- Two jobs: it is the nut that pulls a fibre holder down onto its bar, and it shades the fibre's tip from stray side light.
- Datum: the lowest line of the bar, a 30 mm round tube lying level.
- The holder's spigot comes down through the bar and stands out 12 mm, threaded M12 × 1.
- A fibre probe of 6.35 mm diameter passes through the spigot; its tip is 27 mm below the datum and sees a half cone of 13 degrees.
- Room: 19 mm radius round the fibre and 65 mm below the bar, because of other sensors.
- Outdoors, in sun and dust.
- 9 needed a year.

One turned piece does both jobs. It is 6061, 24 mm in diameter and 42 mm long, so it stays inside the 19 mm radius.

The top 18 mm is tapped M12 × 1. The spigot fills 12 mm of that, a full diameter of engagement. Below it the bore opens to 17 mm for the remaining 24 mm.

The fibre's tip ends 15 mm inside the mouth. From there the rim lies at atan(8.5 / 15) = 30 degrees, so the 13 degree view is clear with room for a probe that sits slightly off centre, while light from lower angles is cut off. The ends have 1 mm chamfers, and the surface is anodised against weather.

CAD program (FreeCAD, mm):

```python
"""Fibre hood. Nut of the fibre holder, and the shade round the fibre's tip."""

import FreeCAD as App
import Part
from FreeCAD import Vector

SPIGOT_D = 12
HOOD_D, HOOD_L, HOOD_BORE, HOOD_THREAD = 24, 42, 17, 18

bottom = Vector(0, 0, -HOOD_L)

hood = Part.makeCylinder(HOOD_D / 2, HOOD_L, bottom)
hood = hood.makeChamfer(1, [e for e in hood.Edges if isinstance(e.Curve, Part.Circle)])
hood = hood.cut(Part.makeCylinder(HOOD_BORE / 2, HOOD_L - HOOD_THREAD, bottom))
hood = hood.cut(Part.makeCylinder(SPIGOT_D / 2, HOOD_L, bottom))

result = hood
Part.show(result)
```
